At each lower corner of a pool robot a small roller must keep the side off the wall. Please design its holder, which also covers the end of the roller axle. Four per robot make 80,000 a year.

Datum: the axle's axis on the side shell's flat face, z outward, x toward the robot's near end, in mm. An M4 pan-head screw, 16 long, enters the axle here, through 3 of shell wall. The shell has two holes, 3.8 across, through its 2.6 wall at (6, ±7.5). The wall roller is 10 in diameter and 9 long; it turns on a 3 mm pin parallel to y, at x 19.5, z 5.2.

Worst case, the 7.5 kg robot leans on one roller out of the water: 75 N toward the shell. Expect sun, chlorine and sand.

This is a small cover with two ears, moulded in ASA for the sun. The body is 7 mm thick and hollow from behind, with 2 mm walls. It tapers from 33 to 23 mm wide toward the roller, and its sides slope so that it slides off edges.

A boss takes the M4 screw in a counterbore, so the head lies below the outer face. One screw would let the holder turn, so two pegs of about 3.4 mm enter the shell's holes and hold it square.

The ears are 3.2 mm thick and leave about 0.2 mm beside the roller. They end at z = 9 while the roller reaches 10.2, so only the roller touches the wall. With 37 N on each ear at 5.5 mm from the body, bending gives about 7 MPa. A single slide cores both pin holes in line.

The part in build123d (millimetres):

```python
"""Guide holder. Covers an axle's end and carries a wall roller; x points to the robot's end, z outward."""

import math
from build123d import *

DRAFT = 1
CLEAR = {2.9: 3.3, 3.5: 3.9, 4: 4.4, 4.2: 4.6}
GUIDE_KEYS, GUIDE_T, GUIDE_BACK, GUIDE_FRONT = [(6, 7.5), (6, -7.5)], 7, 9.5, 14
GUIDE_PIN = (19.5, 5.2)
GUIDE_PIN_HOLE = 3
GUIDE_ROLLER_H = 9
Y = Vector(0, 1, 0)
Z = Vector(0, 0, 1)


def tan(degrees):
    return math.tan(math.radians(degrees))


def pin(at, way, d, length, draft=0):
    """A round boss or core of diameter d at its root, that narrows by its draft."""
    plane = Plane(at, z_dir=way)
    return Solid.make_cone(d / 2, d / 2 - length * tan(draft), length, plane) if draft else Solid.make_cylinder(d / 2, length, plane)


def rounded(x, y, r, z, at=(0, 0), on=Plane.XY):
    """A rounded rectangle of half sizes x and y."""
    with BuildSketch(on.offset(z)) as outline:
        with Locations(at):
            RectangleRounded(2 * x, 2 * y, r) if r else Rectangle(2 * x, 2 * y)
    return outline.sketch


def block(x, y, r, z0, z1, draft=DRAFT, at=(0, 0), on=Plane.XY):
    """A block or rib of half sizes x and y at z0, that narrows toward z1 by its draft."""
    less = abs(z1 - z0) * tan(draft)
    with BuildPart() as part:
        if draft:
            loft([rounded(x, y, r, z0, at, on), rounded(x - less, y - less, r and max(r - less, 0.2), z1, at, on)], ruled=True)
        else:
            extrude(rounded(x, y, r, z0, at, on), amount=z1 - z0, dir=on.z_dir)
    return part.part


def level(edges, z):
    """Those of the edges that lie flat at height z."""
    return edges.filter_by(lambda edge: all(abs((edge @ f).Z - z) < 0.01 for f in (0, 0.3, 0.7)))


with BuildPart() as cheek:
    with BuildSketch(Plane.XZ) as ear:
        Polygon((GUIDE_FRONT - 1.5, 0), (GUIDE_PIN[0] + 4, 0), (GUIDE_PIN[0] + 3.8, 9), (GUIDE_PIN[0] - 3, 9), (GUIDE_FRONT - 3, GUIDE_T - 1), align=None)
        fillet(ear.vertices().group_by(Axis.Y)[-1], 3)
    extrude(amount=12, both=True)
with BuildPart() as holder:
    for less, top, mode in ((0, GUIDE_T, Mode.ADD), (2, GUIDE_T - 2, Mode.SUBTRACT)):
        for z, inset in ((0, less), (1.5, less + 1.5 * tan(DRAFT)), (top, less + top * tan(14))):
            with BuildSketch(Plane.XY.offset(z)) as outline:
                Polygon((inset - GUIDE_BACK, inset - 16.5), (GUIDE_FRONT - inset, inset - 11.5), (GUIDE_FRONT - inset, 11.5 - inset), (inset - GUIDE_BACK, 16.5 - inset), align=None)
                fillet(outline.vertices(), 5.5 - inset)
        loft(ruled=True, mode=mode)
    fillet(level(holder.edges(), GUIDE_T - 2), 1)
    add(pin((0, 0, 0), Z, 12.6, GUIDE_T - 1, -DRAFT))
    for y in (-1, 1):  # ears
        add(cheek.part & block(20, 1.6, 0, 0, 10, at=(GUIDE_PIN[0], y * (GUIDE_ROLLER_H / 2 + 1.8))))
    add([pin((x, y, -2.2), Z, 3.4, GUIDE_T + 1.2, -DRAFT) for x, y in GUIDE_KEYS])
    add([pin((0, 0, 2.5), Z, 8.4, 8, -DRAFT), pin((0, 0, -1), Z, CLEAR[4], 5), pin((GUIDE_PIN[0], -12, GUIDE_PIN[1]), Y, GUIDE_PIN_HOLE, 24)], mode=Mode.SUBTRACT)

result = holder.part
```
